Ten disposable syringes hang from this plate in a dispenser and are changed by hand from the front. Datum: the middle of the ten, and the top face; y back.

- Syringes at x 0/±36/±72, y ±13.5. Each has a 13.9 collar reaching 1.6 below the top face, and two wings, 20.2 × 9 over all, 1.8 thick, that rest on it. The wings come up lengthwise in y and turn to x. Each is pushed down with up to 68 N.
- A guide block over each syringe: 3 mm pegs at ±(13.3, 7), M2.5 screws at (±13.3, 0), and a sensor looking down at (−8.3, −2.7). The front row is turned half round.
- Head plate above: M4 from below, x ±108, y −66/0/66; 4 mm dowels (−108, −20), (108, 20).
- Post underneath: M5 countersunk from above, (±36, 78); dowels (±40, 70).
- Hood's front opening: 190 wide, at y −95.5.

Spilt salt solutions; 100 a year.

A hand has to find ten sockets from the front without seeing them, so the underside does the guiding. Five grooves, 17 mm wide and 9 mm deep, run in from the front edge under both rows. A syringe slides along one, rises through a keyhole and is turned.

The plate is 12 mm of 6061, so the grooves leave a 3 mm roof. A 1.2 mm chamfer leads into each 14.2 mm hole, and the 1.8 mm above it takes the 1.6 mm collar. The keyhole's 10 × 22 mm slot passes the wings. After the turn they bear across the hole's edge. Webs 19 mm wide and of full thickness stand between the grooves and stiffen the plate from front to back. From side to side, between the screws at x ±108, it bends at the thin roofs, and the solid 59.5 mm strip behind the grooves carries nearly all the load. Taken alone, as a beam 216 mm long with all ten syringes at 68 N, this strip sinks 0.18 mm in the middle, and its twist lowers the syringes there by about 0.1 mm more. At some 15 MPa in bending it springs back.

A 188 mm tongue fills the hood's opening, so the grooves start at the hood's front. All keyholes and grooves are milled from below in one set-up, which keeps the pitch true. Tumbling takes off the edges that fingers meet. The plate stays bare, so spilt salts must be wiped off soon.

The part in CadQuery (millimetres):

```python
"""Socket plate. A barrel slides along its groove, goes up through the keyhole and is twisted a quarter turn.

Here z = 0 is the underside; the top face, the brief's datum, is at z = 12.
"""

import cadquery as cq

SIDES = (-1, 1)
PITCH = {2: 0.4, 2.5: 0.45, 3: 0.5, 4: 0.7, 5: 0.8, 6: 1, 8: 1.25}
CLEAR = {2: 2.4, 2.5: 2.9, 3: 3.4, 4: 4.5, 5: 5.5, 6: 6.6, 8: 9}
CBORE = {2.5: 5, 3: 6, 4: 8, 5: 9.5, 6: 11, 8: 15}
LEAD_IN = 0.4  # chamfer at the mouth of a seat
FIT = 0.02  # a seat is reamed this much under to grip a dowel, or over to let a part go
HOOD_FRONT = (-95.5, -78)
WELL = 9  # ANSI/SLAS 4 well pitch
CHANNEL_PITCH, ROW_PITCH = 4 * WELL, 3 * WELL
ROW = [k * CHANNEL_PITCH for k in range(-2, 3)]
SYRINGES = [(s * x, s * ROW_PITCH / 2) for s in SIDES for x in ROW]  # the front bank is the rear one turned round
SOCKET_T, SOCKET_ROOF, SOCKET_TONGUE, GROOVE_W = 12, 3, 188, 17
KEYHOLE_D, KEYHOLE_SLOT, KEYHOLE_R, KEYHOLE_LEAD, SIGHT_D = 14.2, (10, 22), 3, 1.2, 4.4
SOCKET_W, SOCKET_D = 232, 172
SOCKET_SCREWS = [(s * 108, y) for s in SIDES for y in (-66, 0, 66)]
SOCKET_PINS = [(s * 108, s * 20) for s in SIDES]
POST_SCREWS = [(s * 36, 78) for s in SIDES]
POST_PINS = [(s * 40, 70) for s in SIDES]
GUIDE_SCREW = 13.3
GUIDE_PEGS = [(s * GUIDE_SCREW, s * 7) for s in SIDES]
PEG_D = 3
EYE = (-8.3, -2.7)


def in_channels(points):
    """Points of one channel, in all ten."""
    return [(s * (x + u), s * (ROW_PITCH / 2 + v)) for s in SIDES for x in ROW for u, v in points]


def facing_down(z):
    """A workplane to drill upwards from. Its x axis is reversed, so its hole patterns must be symmetric in x."""
    return cq.Workplane(cq.Plane((0, 0, z), (-1, 0, 0), (0, 0, -1)))


def keyhole_slot(grow=0):
    width, length = KEYHOLE_SLOT
    return cq.Sketch().rect(width + 2 * grow, length + 2 * grow).vertices().fillet(KEYHOLE_R + grow)


roof = SOCKET_T - SOCKET_ROOF
top = cq.Workplane("XY", origin=(0, 0, SOCKET_T))
underside = facing_down(0)

# Outline, with the tongue at the front
tongue_front = HOOD_FRONT[0] + 0.5
tongue = (
    cq.Workplane("XY")
    .center(0, tongue_front / 2)
    .rect(SOCKET_TONGUE, -tongue_front)
    .extrude(SOCKET_T)
)
plate = (
    cq.Workplane("XY")
    .rect(SOCKET_W, SOCKET_D)
    .extrude(SOCKET_T)
    .edges("|Z")
    .fillet(5)
    .union(tongue)
)
plate = (
    plate.edges("|Z")
    .filter(
        lambda e: abs(abs(e.Center().x) - SOCKET_TONGUE / 2) < 0.01
        and abs(e.Center().y + SOCKET_D / 2) < 0.01
    )
    .fillet(3.2)
)

# Grooves, open at the front
groove_front, groove_back = -2 * SOCKET_D, ROW_PITCH / 2 + 13
grooves = (
    cq.Workplane("XY")
    .pushPoints([(x, (groove_front + groove_back) / 2) for x in ROW])
    .rect(GROOVE_W, groove_back - groove_front)
    .extrude(roof)
    .edges("|Z")
    .fillet(8)
)
plate = plate.cut(grooves)

# Keyholes through the roof, with a lead-in from below
ceiling = cq.Workplane("XY", origin=(0, 0, roof))
slot_lead = ceiling.placeSketch(keyhole_slot(KEYHOLE_LEAD)).extrude(KEYHOLE_LEAD, taper=45)
slot = ceiling.placeSketch(keyhole_slot()).extrude(SOCKET_ROOF).union(slot_lead).val()
plate = plate.cut(cq.Workplane("XY").pushPoints(SYRINGES).eachpoint(lambda loc: slot.moved(loc)))
plate = (
    plate.copyWorkplane(facing_down(roof))
    .pushPoints(SYRINGES)
    .cskHole(KEYHOLE_D, KEYHOLE_D + 2 * KEYHOLE_LEAD, 90)
)

# Holes from the top
plate = (
    plate.copyWorkplane(top)
    .pushPoints(in_channels([EYE]))
    .hole(SIGHT_D)
    .pushPoints(SOCKET_PINS)
    .cskHole(4 - FIT, 4 - FIT + 2 * LEAD_IN, 90)
    .pushPoints(in_channels(GUIDE_PEGS))
    .cskHole(PEG_D + FIT, PEG_D + FIT + 2 * LEAD_IN, 90, depth=4)
    # Blind threads, drilled three pitches deeper
    .pushPoints([(x + s * GUIDE_SCREW, y) for x, y in SYRINGES for s in SIDES])
    .cboreHole(2.5 - PITCH[2.5], 2.5, 6, depth=6 + 3 * PITCH[2.5])
    # For ISO 10642 heads, flush
    .pushPoints(POST_SCREWS)
    .cskHole(CLEAR[5], 2.24 * 5, 90)
)

# Holes from the underside
plate = (
    plate.copyWorkplane(underside)
    .pushPoints(SOCKET_SCREWS)
    .cboreHole(CLEAR[4], CBORE[4], 4.5)
    .pushPoints(POST_PINS)
    .cskHole(4 + FIT, 4 + FIT + 2 * LEAD_IN, 90, depth=6.5)
)

result = plate
```
